This part holds a ball screw's fixed end on a slide's bed and takes 1,050 N of thrust either way. Zero is the bed's motor end, in the middle of its top face.

- Screw axis: 30 up. Two 7900 bearings (10 × 22 × 6), back to back, fill x 47 to 60, with a 1 mm shim, 16 across, between their inner rings. The outer rings must stand as far apart as the shim, which comes 0.95 to 1.00 thick.
- Coupling: 30 across, up to x 42.7. The head of its clamp screw, over the foot, swings 32.6 across.
- Stop at x 57 for screw heads 8.5 across on a 38 circle. The flange behind them is 5 further on.
- Rail: from x 58, 7.2 high.
- Bed: keyway 7 × 0.8; 4.01 hole at x 40.5; M5 slot nuts at x 40.5, y ±10, for 10 mm screws; M4 × 16 screw from below at x 52, reaching 9.5 up.

It must swivel slightly for setting. 1,000 a year, indoors.

Back-to-back bearings push their outer rings toward each other, so a rib between them takes thrust both ways. It is 0.975 thick, amid the shims' range, with each face held to 0.015. Each shim must be picked to its rib's measured thickness, within 0.005: taken at random, the two could differ by 0.04 and spoil the bearings' preload. Its bore of 19 clears the shim. At stall it shears with 1,050 / (π × 22 × 0.975) = 16 MPa.

I mill the bracket from 6061-T6 bar, with both 22.01 seats and the rib in one set-up. The upright is 10 thick, up to the stop. A boss 25 across and 1.5 high lengthens the screw-side seat to 4.5 mm, lead-in included, and passes inside the ring of screw heads.

The foot is 13 long and 10 thick and lies 5 mm under the coupling's hub, and 3.7 mm under the swing of its clamp screw. A 6.92 tongue leads the bracket along the keyway. A 4 mm dowel pressed into the foot is the pivot for setting. The M4 thread under the upright, 12 deep, keeps the thrust from prising the foot up.

CAD program (build123d, mm):

```python
"""Bearing bracket. Its origin is on the profile's top, under the upright's face toward the motor."""

import math
from build123d import *

AXIS_Z = 50  # the screw above the bed's underside
LEAD_IN, SMALL_LEAD_IN = 0.5, 0.3  # chamfers of the tongue's end, and of the bores' mouths
CLOSE = 0.01
PITCH = {1.6: 0.35, 3: 0.5, 4: 0.7, 5: 0.8, 6: 1}
CLEARANCE = {3: 3.4, 4: 4.5, 5: 5.5}
COUNTERBORE = {3: 6, 4: 7.5, 5: 9.5}
DRILL_POINT = 118
FOOT_SCREW = (5, 10)
ANCHOR_SCREW = (4, 16)  # from inside the profile up into the bracket
BASE_H = 20
SLOT_Y = 10  # the bed's slots, each side of the middle
KEYWAY_W = 7  # in the bed, for the bracket's tongue
DOWEL_PRESS = 0.02
PLATE_R = 2
BRACKET_X = 47  # the upright's face toward the motor
BRACKET_W, BRACKET_H, BRACKET_T = 40, 45, 10
FOOT_L, FOOT_T = 13, 10
FOOT_GRIP = 4.5  # left under a screw's head
TONGUE_H, TONGUE_PLAY = 0.6, 0.08  # leads the bracket along the profile's keyway; its dowel places it, and the screw squares it
FOOT_DOWEL = (4, 16)  # ISO 2338; takes the screw's thrust into the profile
ANCHOR_THREAD = 12  # tapped depth
RIB_D = 19
BOSS_D, BOSS_H = 25, 1.5  # lengthens the seat on the screw's side
FIXED_BEARING = (10, 22, 6, 13.8)  # 7900 angular contact, two back to back
SPACER_T = 1
SPACER_UNDER = 0.05
FOOT_X = BRACKET_X - FOOT_L / 2  # the foot's screws and dowel
ANCHOR_X = BRACKET_X + BRACKET_T / 2
SHOULDER_X = BRACKET_X + 2 * FIXED_BEARING[2] + SPACER_T
RIB_T = SPACER_T - SPACER_UNDER / 2  # amid the thicknesses that the shims come in
RIB_X = SHOULDER_X - FIXED_BEARING[2] - RIB_T
UP = (Align.CENTER, Align.CENTER, Align.MIN)
STANDING = (Align.CENTER, Align.MIN)
OUTWARD = (Align.MIN, Align.CENTER)


def tap_drill(d):
    return round(d - PITCH[d], 1)


def tap_drill_depth(d, depth):
    return depth + 2 * PITCH[d]


def turned(*points):
    """A solid of revolution about z, from its outline as (radius, z)."""
    with BuildPart() as solid:
        with BuildSketch(Plane.XZ):
            with BuildLine():
                Polyline(*points, close=True)
            make_face()
        revolve(axis=Axis.Z)
    return solid.part


def point_length(d):
    return d / 2 / math.tan(math.radians(DRILL_POINT / 2))


def tapped(d, depth):
    """A blind thread down from z = 0, with its deeper tap drill."""
    core, deep = tap_drill(d), tap_drill_depth(d, depth)
    return turned((0, 0), (d / 2, 0), (d / 2, -depth), (core / 2, -depth), (core / 2, -deep), (0, -deep - point_length(core)))


def lead_in(d, size=LEAD_IN):
    """The chamfer of a bore's mouth at z = 0, from either side."""
    return turned((0, -size), (d / 2, -size), (d / 2 + size, 0), (d / 2, size), (0, size))


def plate_outline(width, height, lift=0.0):
    with BuildSketch() as outline:
        with Locations((0, lift)):
            Rectangle(width, height - lift, align=STANDING)
        fillet(outline.vertices().group_by(Axis.Y)[-1], PLATE_R)
    return outline.sketch


seat, dowel = FIXED_BEARING[1] + CLOSE, FOOT_DOWEL[0] - DOWEL_PRESS
foot_x, anchor_x, rib_x = (x - BRACKET_X for x in (FOOT_X, ANCHOR_X, RIB_X))
with BuildPart() as bracket:
    with BuildSketch(Plane.YZ):
        add(plate_outline(BRACKET_W, BRACKET_H))
    extrude(amount=BRACKET_T)
    Box(FOOT_L, BRACKET_W, FOOT_T, align=(Align.MAX, Align.CENTER, Align.MIN))
    with BuildSketch() as tongue:
        with Locations((-FOOT_L, 0)):
            Rectangle(FOOT_L + BRACKET_T, KEYWAY_W - TONGUE_PLAY, align=OUTWARD)
        chamfer(tongue.vertices().group_by(Axis.X)[-1], LEAD_IN)
    extrude(amount=-TONGUE_H)
    with Locations((foot_x, -SLOT_Y, FOOT_T), (foot_x, SLOT_Y, FOOT_T)):
        CounterBoreHole(CLEARANCE[FOOT_SCREW[0]] / 2, COUNTERBORE[FOOT_SCREW[0]] / 2, FOOT_T - FOOT_GRIP)
    with Locations((foot_x, 0, -TONGUE_H)):
        Hole(dowel / 2)
        add(lead_in(dowel, SMALL_LEAD_IN), mode=Mode.SUBTRACT)
    with Locations(Location((anchor_x, 0, -TONGUE_H), (180, 0, 0))):
        add(tapped(ANCHOR_SCREW[0], ANCHOR_THREAD), mode=Mode.SUBTRACT)
    with Locations(Location((0, 0, AXIS_Z - BASE_H), (0, 90, 0))):  # a seat for a 7900 bearing on each side of the rib
        Cylinder(BOSS_D / 2, BRACKET_T + BOSS_H, align=UP)
        Hole(RIB_D / 2)
        with Locations((0, 0, rib_x - FIXED_BEARING[2]), (0, 0, rib_x + RIB_T)):
            Cylinder(seat / 2, FIXED_BEARING[2], align=UP, mode=Mode.SUBTRACT)
        with Locations((0, 0, 0), (0, 0, BRACKET_T + BOSS_H)):
            add(lead_in(seat, SMALL_LEAD_IN), mode=Mode.SUBTRACT)

result = bracket.part
```
